An inline electric screwdriver rides up and down on two fixed rods while it drives a screw. This part grips its body from behind and carries the bearings; a separate cap closes the grip from the front.

- Datum: the driver's axis. Its plastic body is 33 mm across here.
- The rods stand 35 mm behind the axis, 13 to either side.
- Each rod runs in a ball bushing, 15 outside and 45 long, meant for an H7 bore. Two snap rings, 18 across and 1 thick, hold it; its grooves span 35 mm over their outer sides.
- The cap is drawn back by two M4 screws, 20.5 either side of the axis.
- The bit pushes up with 66 N and twists with up to 1.2 N m.
- A second driver stands 60 mm to one side. A plate stands 48 mm behind the axis.
- 300 a year; clean indoor air.

The bushings' grooves settle the height: at 35 mm, the snap rings lie in shallow recesses in the top and bottom faces and lock the bushings both ways. The recesses are 20 mm across and 1.1 deep.

The two bushing bores are reamed to 15.01 mm in one set-up with the driver's bore, because any tilt between them would make the bit run out of line or the rods bind.

The clamp is 52 mm wide, which leaves 8 mm to its neighbour, and ends 46 mm behind the axis, 2 mm short of the plate. Its front face stops 0.5 mm behind the axis, so the cap can close on the body before metal meets metal.

The grip has little to do: 1.2 N m at a radius of 16.5 mm is 73 N, and with the 66 N push about 98 N of friction. The screws needn't crush a plastic shell. 6061-T6, milled, keeps the floating mass low.

The part in CadQuery (millimetres):

```python
"""Driver clamp."""

import cadquery as cq

SIDES = (-1, 1)
PITCH = {3: 0.5, 4: 0.7, 5: 0.8, 6: 1, 8: 1.25}
lead_in = 0.5
spindle_y = -92
float_rod_x = 13
float_rod_y = -57
float_bore_d = 15.01
ring_groove_w = 1.1
ring_recess_d = 20
clamp_w = 52
clamp_h = 35
clamp_d = 46
clamp_gap = 1
clamp_screw_x = 20.5
clamp_edge = 1
driver_d = 33


def tap(body, plane, points, size, depth):
    """Blind threads, drilled three pitches deeper."""
    return (
        body.copyWorkplane(plane)
        .pushPoints(points)
        .hole(size, depth)
        .pushPoints(points)
        .hole(size - PITCH[size], depth + 3 * PITCH[size])
    )


bottom = cq.Workplane("XY")
top = cq.Workplane("XY", origin=(0, 0, clamp_h))
front = cq.Workplane("XZ", origin=(0, clamp_gap / 2, clamp_h / 2))
centres = [(s * float_rod_x, float_rod_y - spindle_y) for s in SIDES]

part = (
    cq.Workplane("XY", origin=(0, clamp_gap / 2, 0))
    .box(clamp_w, clamp_d - clamp_gap / 2, clamp_h, centered=(True, False, False))
    .edges("|Z")
    .chamfer(clamp_edge)
)
part = (
    part.copyWorkplane(top)
    .pushPoints([(0, 0)])
    .hole(driver_d)
    .pushPoints(centres)
    .hole(float_bore_d)
    .pushPoints(centres)
    .hole(ring_recess_d, ring_groove_w)
)
part = part.copyWorkplane(bottom).pushPoints(centres).circle(ring_recess_d / 2).cutBlind(ring_groove_w)
part = part.edges("%CIRCLE").edges(cq.selectors.RadiusNthSelector(0)).chamfer(lead_in)
part = tap(part, front, [(s * clamp_screw_x, 0) for s in SIDES], 4, 11)

result = part
```
